800 a year of these end stops go into warehouse robots, where they cushion both ends of a sprung wheel carriage's travel. The carriage slides on 20 mm shafts in bushes with a 32 mm body and a wider flange at the lower end; at mid-travel there are 15 mm along the shaft between each end of a bush and the fixed face beyond it, the wheel must be free to move at least 8 mm each way, and at the upper end a coil spring of 36 mm inside diameter surrounds the place. When the robot is jacked up, each lower stop carries about 260 N for hours, in dry air with traces of oil from the bushes.

The stop must fit round the shaft, inside the spring, and use no more than 7 of the 15 mm. A plain flat ring does all that. At 5 mm thick it leaves 10 mm of travel, 2 mm more than is asked.

The hole is 20.4 mm, so the ring doesn't rub on the 20 mm shaft. The outside is 32 mm, the same as the bush body that strikes the upper ring, and there it stays 2 mm clear of the spring all round for the rubber to bulge. The ring's area is π/4 × (32² - 20.4²) = 477 mm², so the jacked-up load presses it with 0.55 MPa, which rubber can bear for long.

I choose nitrile rubber because of the oil. The rings are cut from 5 mm sheet, which needs no mould, and glued to the fixed faces. One size serves both ends of the travel.

CAD program (CadQuery, mm):

```python
"""Wheel buffer."""

import cadquery as cq

WHEEL_BUFFER = (32, 20.4, 5)


def flat_ring(outer, inner, t):
    return cq.Workplane("XY").circle(outer / 2).circle(inner / 2).extrude(t)


result = flat_ring(*WHEEL_BUFFER)
```
